A rope pulley in a stepper turns on a ball bearing between the cheeks of a steel fork. The bearing's bore is larger than the bolt that carries it, and the gap has to be filled from both sides with two equal parts.

- Bearing: 4203, 17 mm bore, 16 mm wide. Its inner ring is 28.3 mm across outside; the outer ring starts at 28.8 mm and must turn freely.
- Bolt: M10.
- Fork: cheeks 20.5 mm apart. The bolt can draw them in by about 0.5 mm, and they must then clamp the inner ring firmly.
- The pulley's hub stands 1.5 mm out from the bearing on both sides and may not rub on the cheeks.
- The radial load is steady in direction: 4 kN in use, 8 kN at worst, shared by the pair.
- 100,000 a year.

Each part is a short flanged sleeve. It fills the bearing's bore round the bolt, and its flange holds the cheek away from the pulley.

The flange is 2 mm thick. Two flanges and the bearing make 20 mm, so the set slips into the 20.5 mm fork before the bolt draws the cheeks in. The pulley's hub then has 0.5 mm of air on each side. At 22 mm across, the flange touches only the inner ring.

The sleeve reaches 7.5 mm into the bearing. The pair leaves 1 mm between its ends, so the flanges always seat first. The bore is 10.3 mm for the bolt. At worst each part passes 4 kN to the bolt over 9.5 mm, about 42 MPa.

C10C steel is cold headed as a flanged cup and pierced, which wastes little at this volume. Heading alone isn't accurate enough for the bearing, so the seat is ground to 17.01 mm, a light k6 press fit.

CAD program (FreeCAD, mm):

```python
"""Pulley spacer. A k6 seat in the bearing; the pair slips into the fork, whose cheeks the bolt draws onto it."""

import FreeCAD as App
import Part
from FreeCAD import Vector

FLANGE = 2
BEARING_BORE = 17
BEARING_W = 16

outside = BEARING_BORE + 0.01
inside = 10.3
length = BEARING_W / 2 - 0.5
flange_d = 22

flange = Part.makeCylinder(flange_d / 2, FLANGE, Vector(0, 0, -FLANGE))
seat = Part.makeCylinder(outside / 2, length)
bore = Part.makeCylinder(inside / 2, FLANGE + length + 2, Vector(0, 0, -FLANGE - 1))

result = flange.fuse(seat).cut(bore)
Part.show(result)
```
